Please design the input worm of a 10:1 reducer, one per box, 20,000 boxes a year. It turns at 1,400 rpm both ways with 4.7 N·m. Positions run along its axis from the point nearest the wheel's axis, plus toward the motor. The bronze wheel has 30 teeth, its axis is 40 mm away, and it needs three right-hand starts, 19.4 lead, 18.2 pitch diameter and 20 degree pressure angle, with 0.17 backlash. Its throat comes within 7.04 mm of your axis, and the worm must go in from the motor end with the wheel already fitted. Bearings: 17x40x12 from +28, and 12x37x12 from -26.5 outward, the latter backed by a 1.2 mm washer, 18 across. A 17 mm lip seal lies between 43.5 and 50.5. The coupling takes 11 j6 x 23 from +60, with a 4x4x16 key. Mesh forces are 1,300 N along the axis, 520 N sideways and 500 N apart, in oil.

The thread slides on bronze all its life, so it needs a hard, smooth skin. I turn the shaft from tempered 31CrMoV9 bar, nitride it, then grind the journals and polish the thread. Nitriding needs no quench, so the finished thread keeps its shape.

Getting in past the wheel governs the tail. Its largest diameter is 13.8 mm, which clears the throat by 0.14 mm on the radius; the washer makes up the bearing shoulder. At the motor end nothing has to pass, so a 21 mm collar backs that bearing directly.

The thread root is 13.3 mm. About 490 N at the motor-end bearing, 34 mm from the mesh, gives 17 N·m and 73 MPa of bending there, low for this steel. Necks of 13 mm beside the thread lie just below its root and let the tool run out.

The seal track is 16.9 mm, so the bearing slides over it without scoring it. Reliefs at the journal shoulders give the grinding wheel room.

The part in build123d (millimetres):

```python
"""Worm shaft."""

from math import atan, cos, pi, radians, tan
from build123d import *

CENTRES = 40
WORM_BEARING, TAIL_BEARING, WHEEL_BEARING = (17, 40, 12), (12, 37, 12), (30, 55, 13)  # 6203, 6301 and 6006
INPUT_SEAL = (17, 40, 7)
SUPPORT = (12.1, 18, 1.2)
BEARING_Y = 28
TAIL_BEARING_Y = 26.5
TIGHT = 0.01
TRACK_UNDER = 0.1  # the seal tracks (h11) are thinner than the journals, so that the bearings pass without scoring them
WORM_JOURNAL, TAIL_JOURNAL, HUB_JOURNAL = (b[0] + TIGHT for b in (WORM_BEARING, TAIL_BEARING, WHEEL_BEARING))  # k6
WORM_TRACK = INPUT_SEAL[0] - TRACK_UNDER
TRACK_Y = BEARING_Y + WORM_BEARING[2]
STARTS, TEETH, MODULE, PRESSURE, BACKLASH = 3, 30, 2.06, 20, 0.17  # axial module
STEP, WHEEL_R = pi * MODULE, TEETH * MODULE / 2
LEAD, WORM_R = STARTS * STEP, CENTRES - WHEEL_R
FLANK = atan(tan(radians(PRESSURE)) / cos(atan(LEAD / (2 * pi * WORM_R))))
TIP_R = WORM_R + MODULE
ROOT_R = WORM_R - 1.2 * MODULE
ROOT_GAP = STEP / 2 - 2 * (WORM_R - ROOT_R) * tan(FLANK) + BACKLASH
THREAD_Y, NECK_D, NECK_RAMP, NECK_R, COLLAR_D, COLLAR_Y = 13, 13, 2, 2, 21, 25
TAIL_COLLAR_D, TAIL_COLLAR_Y = 13.8, 23  # the whole tail passes the wheel's throat, so the worm screws in and out
SUPPORT_Y, TAIL_Y = TAIL_BEARING_Y - SUPPORT[2], TAIL_BEARING_Y + TAIL_BEARING[2] + 1
UNDERCUT_W, UNDERCUT = 2, 0.25
INPUT_D, INPUT_L, INPUT_Y, CENTRE_D = 11, 23, 60, 3.5
CENTRE_DEEP, SEAL_RAMP = CENTRE_D / 2 / tan(radians(30)), 1.5
KEY_W, KEY_L, KEYSEAT, KEY_GRIP = 4, 16, 2.5, 0.02  # DIN 6885 A, in a seat of P9
KEY_Y, TIP_Y = INPUT_Y + INPUT_L / 2, INPUT_Y + INPUT_L
EDGE = 0.5
KEY_FLOOR = Plane((INPUT_D / 2 - KEYSEAT, 0, KEY_Y), x_dir=(0, 0, 1), z_dir=(1, 0, 0))


def mirrored(half):
    return half + [(r, -z) for r, z in reversed(half) if z]


def undercut(r, shoulder):
    """Profile of the grinding relief between a shoulder and its journal."""
    return [(r - UNDERCUT, shoulder), (r - UNDERCUT, shoulder + UNDERCUT_W), (r, shoulder + UNDERCUT_W)]


def seal_track(journal, track, start, end):
    """Profile from the end of a journal along the seal's track to its lead-in."""
    return [(journal / 2, start), (track / 2, start + EDGE), (track / 2, end - SEAL_RAMP), (track / 2 - EDGE, end)]


tail, stub, flare = TAIL_JOURNAL / 2, INPUT_D / 2, (TIP_R + 0.2 - ROOT_R) * tan(FLANK)
thread = [(TIP_R, THREAD_Y), (NECK_D / 2, THREAD_Y + NECK_RAMP)]
nose_half = [*thread, (NECK_D / 2, COLLAR_Y), (COLLAR_D / 2, COLLAR_Y), (COLLAR_D / 2, BEARING_Y), *undercut(WORM_JOURNAL / 2, BEARING_Y),
             *seal_track(WORM_JOURNAL, WORM_TRACK, TRACK_Y, INPUT_Y), *undercut(stub, INPUT_Y),
             (stub, TIP_Y - EDGE), (stub - EDGE, TIP_Y), (CENTRE_D / 2, TIP_Y), (0, TIP_Y - CENTRE_DEEP)]
tail_half = [*thread, (NECK_D / 2, TAIL_COLLAR_Y - NECK_RAMP), (TAIL_COLLAR_D / 2, TAIL_COLLAR_Y), (TAIL_COLLAR_D / 2, SUPPORT_Y), *undercut(tail, SUPPORT_Y),
             (tail, TAIL_Y - EDGE), (tail - EDGE, TAIL_Y), (CENTRE_D / 2, TAIL_Y), (0, TAIL_Y - CENTRE_DEEP)]
with BuildPart() as turn:
    with BuildLine():
        Helix(LEAD, LEAD, WORM_R)
    with BuildSketch(Plane.XZ):
        Polygon(*mirrored([(ROOT_R, -ROOT_GAP / 2), (TIP_R + 0.2, -ROOT_GAP / 2 - flare)]), align=None)
    sweep(is_frenet=True)
with BuildPart() as blank:
    with BuildSketch(Plane.XZ) as outline:
        Polygon(*[(r, -y) for r, y in reversed(tail_half)], *nose_half, align=None)
        fillet(outline.vertices().filter_by(lambda v: abs(v.X - NECK_D / 2) < 0.01), NECK_R)
    revolve(axis=Axis.Z)
between_necks = Cylinder(2 * TIP_R, THREAD_Y + COLLAR_Y)
with BuildPart() as worm:
    add(blank.part & between_necks)
    for k in range(-2 * STARTS, STARTS):
        add(Pos(0, 0, k * STEP) * turn.part, mode=Mode.SUBTRACT)
    add(blank.part - between_necks)
    with BuildSketch(KEY_FLOOR):
        SlotOverall(KEY_L, KEY_W - KEY_GRIP)
    extrude(amount=KEY_W, mode=Mode.SUBTRACT)

result = worm.part
```
